A robot's power, signals, earth and air enter through a panel that closes a 192 x 138 mm opening in its cast base, held by four M6 screws at (±104, ±71) mm from the panel's centre, seen from outside. It carries a power socket centred at x -56 (body 70 x 85, four M4 at 65 x 110), an encoder socket at x 28 (body 34 x 111, four M4 at 32 x 130), an M8 earth stud with a lug on each face at (76, -27) and an M20 air fitting at (76, -51). Plugs are pushed on and levered off by hand in a factory hall, the cast face around the opening is 170 mm high and narrows from about 234 mm wide at the bottom to 226 mm at the top, and 1,000 panels are needed yearly.

Everything lies in one plane, so this is a flat laser-cut blank with no bends. I choose 4.76 mm S235: it resists the pull of the plugs' levers and is thick enough to tap. The eight socket screws reach 4 mm into M4 threads, nearly six turns, so they need no loose nuts. The earth stud also screws into the plate, which ties the panel itself to earth.

The blank is 226 x 162 mm with 6 mm corners and covers the opening all round. Each socket has a window 1 mm wider and higher than its body, which leaves 0.5 mm all round, with 4 mm corner radii, and 31 mm of steel remains between the windows. The air fitting passes through a 20.5 mm hole and is held by its own nut. After tapping, the panel is tumbled to take off sharp edges and painted; the lugs' contact faces stay bare.

CAD program (build123d, mm):

```python
"""Connector panel, drawn where it sits on the base: its inner face lies on y = 378, its centre at x = 0, z = 92, and its outside looks toward +y.

The brief's x runs toward -x here, and its y toward +z.
"""

import math
from typing import NamedTuple
from build123d import *

PLATE_T = 25.4
PITCH = {3: 0.5, 4: 0.7, 5: 0.8, 6: 1, 8: 1.25, 10: 1.5, 12: 1.75, 16: 2, 20: 2.5}  # ISO 261
TAP_DRILL = {3: 2.5, 4: 3.3, 5: 4.2, 6: 5, 8: 6.8, 10: 8.5, 12: 10.2, 16: 14, 20: 17.5}
CLEARANCE = {3: 3.4, 4: 4.5, 5: 5.5, 6: 6.6, 8: 9, 10: 11, 12: 13.5, 16: 17.5, 20: 22}  # ISO 273, medium
COUNTERBORE = {3: 6.5, 4: 8, 5: 10, 6: 11, 8: 14.5, 10: 17.5, 12: 20, 16: 26}
WASHER = {6: (6.4, 11), 8: (8.4, 15)}


def facing(way, at=0):
    """The work plane that looks along an axis, at that coordinate. Its own axes: +X (y, z), -X (-y, z), +Y (z, x), -Y (x, z), +Z (x, y), -Z (x, -y)."""
    first, normal = {"+X": ((0, 1, 0), (1, 0, 0)), "-X": ((0, -1, 0), (-1, 0, 0)), "+Y": ((0, 0, 1), (0, 1, 0)),
                     "-Y": ((1, 0, 0), (0, -1, 0)), "+Z": ((1, 0, 0), (0, 0, 1)), "-Z": ((1, 0, 0), (0, 0, -1))}[way]
    return Plane(tuple(abs(n) * at for n in normal), first, normal)


def oblong(u0, u1, v0, v1, r=0):
    return [(u0, v0, r), (u1, v0, r), (u1, v1, r), (u0, v1, r)]


def centred(size, r=0, u=0, less=0):
    a, b = (side / 2 - less for side in size)
    return oblong(u - a, u + a, -b, b, r)


class Holes(NamedTuple):
    """Like holes that enter at a work plane and run against its normal."""
    plane: Plane
    at: list
    d: float
    depth: float  # of the full diameter
    through: bool = False
    thread: float = 0  # major diameter
    thread_depth: float = 0
    pitch: float = 0
    sink_d: float = 0  # counterbore
    sink: float = 0
    reamed: bool = False

    def moved(self, place):
        return self._replace(plane=Plane(place * self.plane.location))

    @property
    def from_behind(self):
        """Through holes, as drilled from their far end."""
        plane = self.plane.offset(-self.depth)
        return self._replace(plane=Plane(plane.origin, plane.x_dir, -plane.z_dir), at=[(u, -v) for u, v in self.at], sink=0)

    @property
    def drill(self):
        return round(self.d - self.reamed * (0.2 if self.d <= 13 else 0.5), 1)

    def places(self, z=0):
        return [self.plane.location * Pos(u, v, z) for u, v in self.at]


class Bolts(NamedTuple):
    """A screwed joint. The plane is the joint's face, and looks toward the heads."""
    plane: Plane
    at: list
    size: int
    length: int
    grip: float  # from the face to the heads
    sink: float = 0  # depth of the counterbores
    nut: float = 0  # thickness of the second piece, if the hole goes through it
    washer: float = 0  # thickness of the washers, which is part of the grip

    def moved(self, place):
        return self._replace(plane=Plane(place * self.plane.location))

    def places(self, frame=Location()):
        return [frame * self.plane.location * Pos(u, v, self.grip) for u, v in self.at]

    @property
    def clear(self):
        top = self.grip + (self.sink or -self.washer)
        holes = Holes(self.plane.offset(top), self.at, CLEARANCE[self.size], top, True)
        return holes._replace(sink_d=WASHER[self.size][1] + 1 if self.washer else COUNTERBORE[self.size], sink=self.sink + self.washer) if self.sink else holes

    @property
    def for_nuts(self):
        """Plain holes in the second piece, which has nuts behind it."""
        return Holes(self.plane, self.at, CLEARANCE[self.size], self.nut, True)

    def nut_places(self, frame):
        return [frame * place for place in self.for_nuts.from_behind.places()]

    @property
    def tapped(self):
        pitch = PITCH[self.size]
        thread = math.ceil(self.length - self.grip + 1.6 * pitch)
        return Holes(self.plane, self.at, TAP_DRILL[self.size], self.nut or thread + 1.6 * pitch, bool(self.nut), self.size, self.nut or thread, pitch)


class Seat(NamedTuple):
    """A machined round: bore, recess or spot face. It enters at the plane and runs against its normal."""
    plane: Plane
    d: float
    depth: float
    at: tuple = (0, 0)
    lead_in: float = 0

    def moved(self, place):
        return self._replace(plane=Plane(place * self.plane.location))


class Sheet(NamedTuple):
    """A sheet-metal piece: its flat outline on a plane, and bends (u, angle) across it."""
    t: float
    outline: list
    plane: Plane = Plane.XY
    bends: tuple = ()
    holes: tuple = ()  # Holes, where they lie after bending
    windows: tuple = ()  # outlines in the flat

    @property
    def radius(self):
        return math.ceil(1.25 * self.t)

    def allowance(self, angle):
        return math.radians(abs(angle)) * (self.radius + 0.43 * self.t)

    def hinge(self, k):
        u, angle = self.bends[k]
        return Vector(u - self.allowance(angle) / 2, 0, self.t + self.radius if angle > 0 else -self.radius)

    def panel(self, k):
        """Where the flat lies after k bends."""
        place = self.plane.location
        for i, (_, angle) in enumerate(self.bends[:k]):
            place = place * Pos(self.hinge(i)) * Rot(0, -angle, 0) * Pos(-self.hinge(i)) * Pos(-self.allowance(angle), 0, 0)
        return place


FOOT_T = 30
BOX_BACK = 378
FOOT_BOLTS = Bolts(facing("+Z"), [(x, y) for x in (-160, 160) for y in (-192.5, 192.5)], 20, 55, FOOT_T + 1, nut=PLATE_T)
FOOT_HOLES = Holes(facing("+Z", FOOT_T), FOOT_BOLTS.at, 22, FOOT_T, True, sink_d=39, sink=2)
EARTH_SEAT = Seat(FOOT_HOLES.plane, FOOT_HOLES.sink_d, FOOT_HOLES.sink, (-197, 172))  # left bare of paint
EARTH_BOLT = Bolts(EARTH_SEAT.plane.offset(-EARTH_SEAT.depth), [EARTH_SEAT.at], 8, 20, 1.5)


class Socket(NamedTuple):
    """A rectangular panel housing, u from the middle of the panel; each pair is a width and a height."""
    u: float
    flange: tuple
    holes: tuple
    shell: tuple
    window: tuple

    @property
    def bolts(self):
        return Bolts(Plane.XY, [p[:2] for p in centred(self.holes)], 4, 8, 4, nut=PANEL_T)

    @property
    def place(self):
        return PANEL_FACE.location * Pos(self.u, 0, PANEL_T)


PANEL_T, PANEL_UP = 4.76, 92  # the panel's thickness, and the height of its centre above the base's underside
PANEL_FACE = Plane((0, BOX_BACK, PANEL_UP), (-1, 0, 0), (0, 1, 0))
PANEL_BOLTS = Bolts(PANEL_FACE, [(u, v) for u in (-104, 104) for v in (-71, 71)], 6, 16, PANEL_T)
POWER_SOCKET = Socket(-56, (90, 124), (65, 110), (82, 94), (71, 86))  # housing size 32B
ENCODER_SOCKET = Socket(28, (43, 140), (32, 130), (42, 119), (35, 112))  # size 24B; 84 between them leaves room for both plugs' levers
SOCKETS = (POWER_SOCKET, ENCODER_SOCKET)
EARTH_STUD = Bolts(Plane(PANEL_FACE.location * Pos(76, -27) * Rot(180, 0, 90)), [(0, 0)], 8, 20, EARTH_BOLT.grip, nut=PANEL_T)  # a lug on each side, on bare metal
AIR_INLET = Holes(PANEL_FACE.offset(PANEL_T), [(76, -51)], 20.5, PANEL_T, True)
CONNECTOR_PANEL = Sheet(PANEL_T, centred((226, 162), 6), PANEL_FACE, holes=(PANEL_BOLTS.clear, *(s.bolts.moved(s.place).tapped for s in SOCKETS), AIR_INLET, EARTH_STUD.tapped),
                        windows=tuple(centred(s.window, 4, s.u) for s in SOCKETS))


def corners(points):
    """For each corner (u, v, radius): where its rounding starts, its middle and its end, and the radius, positive for a left turn."""
    found = []
    for k, point in enumerate(points):
        here, before, after = (Vector(*p[:2]) for p in (point, points[k - 1], points[(k + 1) % len(points)]))
        r = point[2] if len(point) > 2 else 0
        a, b = (before - here).normalized(), (after - here).normalized()
        if not r:
            found.append((here, here, here, 0))
            continue
        half = math.acos(a.dot(b)) / 2
        found.append((here + a * (r / math.tan(half)), here + (a + b).normalized() * (r / math.sin(half) - r), here + b * (r / math.tan(half)), math.copysign(r, b.cross(a).Z)))
    return found


def outline(points):
    """The face inside a polygon with rounded corners."""
    edges, rounds = [], corners(points)
    for (start, middle, end, r), following in zip(rounds, rounds[1:] + rounds[:1]):
        if r:
            edges.append(Edge.make_three_point_arc(start, middle, end))
        if (following[0] - end).length > 1e-6:
            edges.append(Edge.make_line(end, following[0]))
    face = Face(Wire(edges))
    return face if face.normal_at().Z > 0 else outline(points[::-1])


def turned(profile, plane=Plane.XY, at=(0, 0)):
    """A closed profile of (diameter, z, corner radius) revolved about the plane's normal."""
    with BuildPart() as part:
        revolve(Plane.XZ * outline([(p[0] / 2, *p[1:]) for p in profile]), Axis.Z)
    return plane.location * Pos(*at) * part.solid()


def drum(profile, plane=Plane.XY, at=(0, 0)):
    """A solid of revolution from its outside alone."""
    return turned([*([(0, profile[0][1])] if profile[0][0] else []), *profile, *([(0, profile[-1][1])] if profile[-1][0] else [])], plane, at)


def drilled(*patterns):
    """What drill, tap, reamer and counterbore take out."""
    tools = []
    for h in patterns:
        profile = [(h.sink_d, 0), (h.sink_d, -h.sink)] if h.sink else []
        if h.thread:
            profile += [(h.thread, -h.sink), (h.thread, -h.thread_depth)]
        if h.depth > h.thread_depth:
            profile += [(h.d, -max(h.sink, h.thread_depth)), (h.d, -h.depth)]
        if not h.through:
            profile += [(h.drill, -h.depth), (h.drill, -h.depth - 1), (0, -h.depth - 1 - 0.3 * h.drill)] if h.reamed else [(0, -h.depth - 0.3 * h.d)]
        tool = drum(profile)
        tools += [place * tool for place in h.places()]
    return tools


sheet = CONNECTOR_PANEL

flat = outline(sheet.outline)
for window in sheet.windows:
    flat = flat - outline(window)
strip = lambda u0, u1: (flat & outline(oblong(u0, u1, -2000, 2000))).faces()
with BuildPart() as part:
    start = -2000
    for k, (u, angle) in enumerate(sheet.bends):
        hinge = sheet.hinge(k)
        add([sheet.panel(k) * Solid.extrude(face, (0, 0, sheet.t)) for face in strip(start, hinge.X)])
        start = hinge.X + sheet.allowance(angle)
        for zone in strip(hinge.X, start):
            span = zone.bounding_box()
            edge = facing("+X", hinge.X) * outline(oblong(span.min.Y, span.max.Y, 0, sheet.t))
            add(sheet.panel(k) * Solid.revolve(edge, abs(angle), Axis(hinge, (0, -angle, 0))))
    add([sheet.panel(len(sheet.bends)) * Solid.extrude(face, (0, 0, sheet.t)) for face in strip(start, 2000)])
    if sheet.holes:
        add(drilled(*sheet.holes), mode=Mode.SUBTRACT)

result = part.part
```
